Small part, tight job. Two gear shafts in each robot run on a pair of 30203 taper roller bearings, and each pair needs something between its inner rings to set the preload.

- The shaft is 17 mm in diameter.
- The inner rings are 12 mm wide and the pair is 30 mm long overall. The faces that look at each other are 25 mm across.
- The outer rings rest against a fixed shoulder of 33 mm bore between them.
- A nut clamps the inner rings toward each other with up to 10 kN.

The bearings should end up with 0.02 mm of preload, although bearings and housings vary by more than that. The pair runs in oil. 3,000 a year.

The nut must stop against something solid, or its torque alone would decide the preload. A plain steel sleeve between the inner rings is enough. Its nominal length is 30 − 2 × 12 = 6 mm.

No fixed length can give 0.02 mm when the parts around it vary by more. So the sleeve is turned from C45 bar with stock on one end. The fitter measures the gap between its own two bearings, and the sleeve is ground to that gap less 0.02 mm.

The outside is 23 mm, inside the 25 mm faces, so it keeps clear of rollers and cages. The bore is 17.2 mm and slides freely on the shaft, which leaves the end faces to seat squarely.

The section is 183 mm². At 10 kN it carries 55 MPa, so it shortens by less than 0.002 mm and does not disturb the setting. It needs no hardening.

The part in CadQuery (millimetres):

```python
"""Cone spacer."""

import cadquery as cq

LEAD = 0.5
TAPER_BEARING_BORE = 17
TAPER_CONE = 12
TAPER_PAIR = 30

CONE_GAP = TAPER_PAIR - 2 * TAPER_CONE

result = (
    cq.Workplane("XY")
    .circle(23 / 2)
    .circle((TAPER_BEARING_BORE + 0.2) / 2)
    .extrude(CONE_GAP)
    .faces("<Z or >Z")
    .edges()
    .chamfer(LEAD)
)
```
